This earthed floor carries an RF detector's cover and closes one bay of a sheet-metal box, 400 a year, in air up to about 50 C. With x from the box's left end, y from the outside of its base and z from the floor's upper face, the base's inner face is at y 2 and the lid's at y 124; M4 screws come through the base and M3 through the lid at x 91 and 154.5, z -10.5, and a screen wall standing on the floor has M3 nuts at x 93.5, y 26 and 106. The cover spans x 105 to 195 and y 30 to 86, is 41 high and open at x 195, where the floor must close it, and takes M3 screws at x 117 and 183, y 21 and 95, the pair at x 183 running on into nuts in a shelf that starts at x 176, z -2.

The floor must touch base, lid and shelf and stay conductive, which suits one piece of 2 mm 5052, cut, folded and given a clear conductive coat. Being 2 mm thick, it rests directly on the shelf.

Two opposite edges fold down into 18 mm flanges that lie against base and lid, with M4 press nuts on one side and M3 on the other. They run from x 82 to 174 and stop 2 mm short of the shelf, which they would otherwise hit.

At x 198 a 56 mm wide tongue folds up to z 41. It matches the cover's width and height and closes its open end with a 1 mm gap.

The cover's screws at x 117 get press nuts in the floor. Those at x 183 get plain 3.4 mm holes, so one screw clamps cover, floor and shelf together. The screen wall's screws also pass through 3.4 mm holes, from below.

The model, in OpenSCAD:

```openscad
// Detector tray.

$fn = 96;
eps = 0.01;

CLEAR_M3 = 3.4;
CLINCH_HOLE_M3 = 4.2;
CLINCH_HOLE_M4 = 5.4;
DEPTH = 124;
HEIGHT = 340;
SHEET = 2;
LIP = 18;
REAR = 3;
TOP = REAR + HEIGHT;
SEAM = 11;
SEAM_Y = [26, 106];
HF_JACK = [171, 58];
JACK_Z = TOP - 12;
BASE_TRAY = [[91, 279.5], [154.5, 279.5]];
TRAY_Z = 290;
TRAY_X = [82, 198];
TRAY_FLANGE = 92;
CAN_X = [-66, 24];
CAN_WIDE = 56;
CAN_HIGH = JACK_Z - TRAY_Z;
CAN_SCREWS = corners([(CAN_X[0] + CAN_X[1]) / 2, 0], 66, CAN_WIDE + 18);
SCREEN_X = HF_JACK[0] + CAN_X[0] - 0.5;
SCREEN_FEET = [for (y = SEAM_Y) [SCREEN_X - SEAM, y]];

function corners(centre, wide, high) =
    [for (i = [-1, 1], j = [-1, 1]) centre + [i * wide / 2, j * high / 2]];

function arc(centre, r, from, to, steps = 24) =
    [for (i = [0:steps])
        let (a = from + (to - from) * i / steps)
        centre + r * [cos(a), sin(a)]];

module holes(d, places) {
    for (p = places)
        translate(p)
            cylinder(d = d, h = 2 * (SHEET + eps), center = true);
}

// A bend at an inside radius of one thickness, and its leg; the origin is the middle of the sharp outside corner.
// The sheet's edge faces +x and the leg goes up +z.
module fold(length, height, t = SHEET) {
    centre = [-2 * t, 2 * t];
    rotate([90, 0, 0])
        linear_extrude(length, center = true)
            polygon(concat(
                [[-2 * t - eps, 0]],
                arc(centre, 2 * t, -90, 0),
                [[0, height], [-t, height]],
                arc(centre, t, 0, -90),
                [[-2 * t - eps, t]]
            ));
}

// The flat sheet, set back along both sides for the bends, and between reliefs at the end.
module sheet() {
    difference() {
        translate([TRAY_X[0], 3 * SHEET, -SHEET])
            cube([TRAY_X[1] - TRAY_X[0], DEPTH - 5 * SHEET, SHEET]);

        translate([TRAY_X[1] - 2 * SHEET, HF_JACK[1] - CAN_WIDE / 2 - SHEET, -SHEET - eps])
            cube([2 * SHEET + eps, CAN_WIDE + 2 * SHEET, SHEET + 2 * eps]);
        holes(SHEET, [for (s = [-1, 1])
            [TRAY_X[1] - 2 * SHEET, HF_JACK[1] + s * (CAN_WIDE + SHEET) / 2]]);

        holes(CLEAR_M3, SCREEN_FEET);
        translate(HF_JACK) {
            holes(CLINCH_HOLE_M3, [CAN_SCREWS[0], CAN_SCREWS[1]]);
            holes(CLEAR_M3, [CAN_SCREWS[2], CAN_SCREWS[3]]);
        }
    }
}

// A lip folded down along one side; side is -1 at the base and 1 at the lid.
module side_flange(y, side, d) {
    difference() {
        translate([TRAY_X[0] + TRAY_FLANGE / 2, y, 0])
            rotate([180, 0, side * 90])
                fold(TRAY_FLANGE, LIP);
        for (p = BASE_TRAY)
            translate([p[0], y, p[1] - TRAY_Z])
                rotate([90, 0, 0])
                    holes(d, [[0, 0]]);
    }
}

union() {
    sheet();
    side_flange(SHEET, -1, CLINCH_HOLE_M4);
    side_flange(DEPTH, 1, CLINCH_HOLE_M3);
    translate([TRAY_X[1], HF_JACK[1], -SHEET])
        fold(CAN_WIDE, CAN_HIGH + SHEET);
}
```
